- Holds a signal tower (0.4 kg) above a cabinet and leads its 5 mm cable down inside.
- Datum: centre of the foot's top face, which lies on a 30° slope. The pole stands square on that face.
- Its upper end is level, 1102 mm above the datum, and carries the tower's round flange.
- Three M6 button screws surround it on the foot, on a 46 mm circle with heads 10.5 mm across. One is straight downhill. All must be reached with a key square to the slope.
- A person may pull at the upper end with 100 N in any direction.
- In plain view, wiped down.
- 800 a year.

The pull decides the tube: 100 N × 1.1 m = 110 N m at the foot. A 25 mm tube with a 4 mm wall sees 91 MPa there. With a 1.5 mm wall it would be about 180 MPa, close to where 304 starts to yield. The 17 mm bore has ample room for the cable.

One bend of 30° turns the tube from square on the slope to upright. Its radius is 50 mm, twice the diameter, after a straight leg of 38 mm. A mitred weld would do the same, but would sit in the loaded part and in plain view.

At 25 mm across, the tube leaves about 5 mm to the screw heads. It bends uphill, between the two upper screws, so a key still gets past. The pole is polished after its ends are welded.

The model, in build123d:

```python
"""Pole. Leaves the slope squarely and bends upright. The origin is the datum; z is square to the slope, and x points uphill."""

from math import radians, tan
from build123d import *

DECK_Z = 850  # seat of a robot arm on the cabinet, over the floor
SHEET = 2
DECK_SKIM = 1
TOP_Z = DECK_Z + DECK_SKIM + SHEET
CREST_LEFT = -495
SLOPE_LEFT = 30
POLE_AT = (240, 213)
POLE_D, POLE_WALL, POLE_LEG, POLE_BEND, POLE_TOP = 25, 4, 38, 50, 1840
POLE_FOOT_T = 6
SLOPE = Pos(CREST_LEFT, 0, TOP_Z) * Rot(0, -SLOPE_LEFT, 0)


def on_slope(at):
    return SLOPE * Pos(-at[0], at[1])


POLE_KNEE = POLE_LEG + POLE_BEND * tan(radians(SLOPE_LEFT / 2))
POLE_RISE = round(POLE_TOP - (on_slope(POLE_AT) * Pos(0, 0, POLE_FOOT_T + POLE_KNEE)).position.Z)
POLE_HEAD = Pos(0, 0, POLE_KNEE) * Rot(0, SLOPE_LEFT, 0) * Pos(0, 0, POLE_RISE)

with BuildPart() as part:
    with BuildLine() as path:
        FilletPolyline((0, 0, 0), (0, 0, POLE_KNEE), POLE_HEAD.position, radius=POLE_BEND)
    with BuildSketch():
        Circle(POLE_D / 2)
        Circle(POLE_D / 2 - POLE_WALL, mode=Mode.SUBTRACT)
    sweep(path=path.line)

result = part.part
```
